There is an air opening on each side of the drone's nose, backed by a thin breathing membrane that keeps water out. The membrane tears if a twig or a close water jet hits it. Design the guard that goes over the opening.

The opening is 61 mm long and 14.7 mm wide at its outer face, in a shell of ASA. Round it lies a raised flat, 91 x 29 mm, on which the guard may sit. The datum is the middle of this flat; the opening's middle lies 1.5 mm further up the slope of the nose. The membrane is 4 mm below the flat. It should be low, because branches brush past, and it must not choke the opening: keep at least a third of it free. It is fixed for good, without screws. Sun and crop chemicals are normal. Both sides use the same part, so 60,000 a year.

The guard is a solid lid, 89 x 29 x 1.6 mm and 4.6 mm high in all. It overlaps the opening by 14 mm at the ends, 8.7 mm at the lower side and 5.6 mm at the upper. Walls 1.6 mm thick shut its two short ends down to the flat, and three feet 2 mm wide carry each long side. Moulded in ASA, it welds directly to the ASA shell by these walls and feet.

Feet and end walls stand 20 mm apart, so the lid is stiff even at 1.6 mm thickness. Held at its ends alone, it would span 86 mm and bend under a twig.

A flat plate with slots would be 3 mm lower, but it would not protect the membrane. With slots 2.4 mm wide, strips of a jet as wide go straight through and hit the membrane 4 mm behind, and so can a thin twig. So air enters under the lid's long sides instead. The lower long side is open 3 mm high; on the upper one a lip hangs from the lid and leaves 1.1 mm. That gives 80 mm x (3 + 1.1) mm = 328 mm², 37 % of the opening's 880 mm², above the third asked for. The lid may sink 0.2 mm into its weld, no more: 80 x (2.8 + 0.9) = 296 mm² is then left, and a third is 293 mm². No straight jet or twig can then reach the membrane. From below it sinks at most 3 mm over the 8.7 mm to the opening, so it needs another 4 x 8.7 / 3 = 11.6 mm to sink to the membrane, which ends 10.8 mm in. From above it needs 4 x 5.6 / 1.1 = 20 mm, and the membrane ends 18.3 mm in. Either way it strikes the opening's far wall first. At the lid's rounded corners, which reach 0.35 mm less far, the two figures are still 11.1 mm and 19 mm. 

The lid fits either side of the nose, as its two ends are alike; its 3 mm gap must face down the slope.

CAD program (FreeCAD, mm):

```python
"""Vent grille."""

from math import radians, tan
import FreeCAD as App
import Part
from FreeCAD import Vector


def rect(x0, x1, y0, y1, z, r=0):
    """A flat outline at height z, its corners rounded by r."""
    if not r:
        corners = [(x0, y0), (x1, y0), (x1, y1), (x0, y1), (x0, y0)]
        return Part.makePolygon([Vector(x, y, z) for x, y in corners])
    centres = [(x1 - r, y0 + r, 270), (x1 - r, y1 - r, 0), (x0 + r, y1 - r, 90), (x0 + r, y0 + r, 180)]
    arcs = [Part.makeCircle(r, Vector(x, y, z), Vector(0, 0, 1), a, a + 90) for x, y, a in centres]
    edges = []
    for k, arc in enumerate(arcs):
        following = arcs[(k + 1) % len(arcs)]
        edges.append(arc)
        edges.append(Part.LineSegment(arc.Vertexes[-1].Point, following.Vertexes[0].Point).toShape())
    return Part.Wire(edges)


def prism(x0, x1, y0, y1, z0, z1, draft, r=0):
    """The outline drawn at z0 and extruded to z1, narrowing by the draft."""
    d = abs(z1 - z0) * tan(radians(draft))
    start = rect(x0, x1, y0, y1, z0, r)
    end = rect(x0 + d, x1 - d, y0 + d, y1 - d, z1, r - d if r else 0)
    return Part.makeLoft([start, end], True, True)


# A solid lid, y up the slope: no straight jet or twig reaches the membrane
grille = prism(-44.5, 44.5, -14.5, 14.5, 0, 4.6, 1, 3)
grille = grille.cut(prism(-42.9, 42.9, -20, 12.9, 0, 3, 1))  # room for the air, open at the lower side
grille = grille.cut(prism(-42.9, 42.9, 12, 20, 0, 1.1, 1))  # gap under the upper side's lip
feet = [
    prism(x - 1, x + 1, side * 12.3 - 2, side * 12.3 + 2, 4, 0, 1)
    for x in (-21.5, 0, 21.5)
    for side in (1, -1)
]  # feet
grille = grille.multiFuse(feet).removeSplitter()

result = grille
Part.show(result)
```
